In a robot's tool drive, a gearmotor turns a parallel spindle through one pair of spur gears. You have the spindle's gear.

The motor's pinion has 40 teeth of module 1.5, 20° pressure angle, and is 12 mm wide. The axes are 63 mm apart. The motor gives 5 N m continuously and 12 N m at peak, at up to 200 rpm in both directions. Tools are opened and closed by counting turns, so the gear mustn't slip on its spindle.

The spindle's end is 12.97 mm across, with a seat 3 mm deep for a 5 × 5 × 10 mm key. Retaining compound keeps the gear from sliding along it. The pocket round the gear is 72 mm across and 17 mm deep. It is closed and greased, but gets as cold as −10 °C. We build 200 of these drives a year.

The centre distance settles the tooth count: 2 × 63 / 1.5 − 40 = 44. The tip circle is then 69 mm, which leaves 1.5 mm to the pocket's wall.

At peak the wheel carries 12 × 44/40 = 13.2 N m, or 13.2 / 0.033 = 400 N at the pitch circle. Over a 12 mm face that bends the teeth at roughly 400 / (12 × 1.5 × 0.4) = 56 MPa. C45 bears this without hardening, so there is no distortion to grind out afterwards.

The blank is turned and reamed, the teeth are hobbed and the keyway is broached. All three suit a plain disc that is open on both faces, so I add no hub or web. Each tooth is 0.12 mm thin, so the pair can't bind in the cold. The 13 mm bore has a 5 mm keyway that clears the key's top by 0.2 mm, and its edge is chamfered on one side to start on the spindle.

The part in CadQuery (millimetres):

```python
"""Drive wheel."""

import math
import cadquery as cq

KEYS = {8: (2, 1.2), 10: (3, 1.8), 13: (5, 3)}
LEAD_IN = 0.5
MODULE = 1.5
BACKLASH = 0.12
WHEEL_TEETH = 44
GEAR_WIDTH = 12
WHEEL_BORE = 13


def polar(r, angle):
    return r * math.cos(math.radians(angle)), r * math.sin(math.radians(angle))


def involute_teeth(teeth):
    """The outline of a spur gear, with a tooth on x."""
    pitch = MODULE * teeth / 2
    base, tip, root = pitch * math.cos(math.radians(20)), pitch + MODULE, pitch - 1.25 * MODULE

    def unrolled(r):
        a = math.acos(min(base / r, 1))
        return math.tan(a) - a

    def half(r):
        return math.degrees((math.pi * MODULE / 2 - BACKLASH) / (2 * pitch) + unrolled(pitch) - unrolled(r))

    radii = [root + (tip - root) * k / 5 for k in range(6)]
    step = 360 / teeth
    outline = cq.Workplane("XY").moveTo(*polar(root, -half(root)))
    for k in range(teeth):
        mid = k * step
        rise = [polar(r, mid - half(r)) for r in radii]
        fall = [polar(r, mid + half(r)) for r in radii[::-1]]
        outline = (
            outline.spline(rise[1:], includeCurrent=True)
            .threePointArc(polar(tip, mid), fall[0])
            .spline(fall[1:], includeCurrent=True)
            .threePointArc(polar(root, mid + step / 2), polar(root, mid + step - half(root)))
        )
    return outline.close()


def keyway_depth(shaft):
    side, depth = KEYS[shaft]
    return shaft / 2 - depth + side + 0.2


def keyway(shaft, length):
    return cq.Workplane("XY").box(keyway_depth(shaft), KEYS[shaft][0], length, centered=(False, True, False))


teeth = WHEEL_TEETH
bore = WHEEL_BORE

result = (
    involute_teeth(teeth)
    .extrude(GEAR_WIDTH)
    .faces(">Z")
    .workplane(origin=(0, 0, 0))
    .cskHole(bore, bore + 2 * LEAD_IN, 90)
    .cut(keyway(bore, GEAR_WIDTH))
)
```
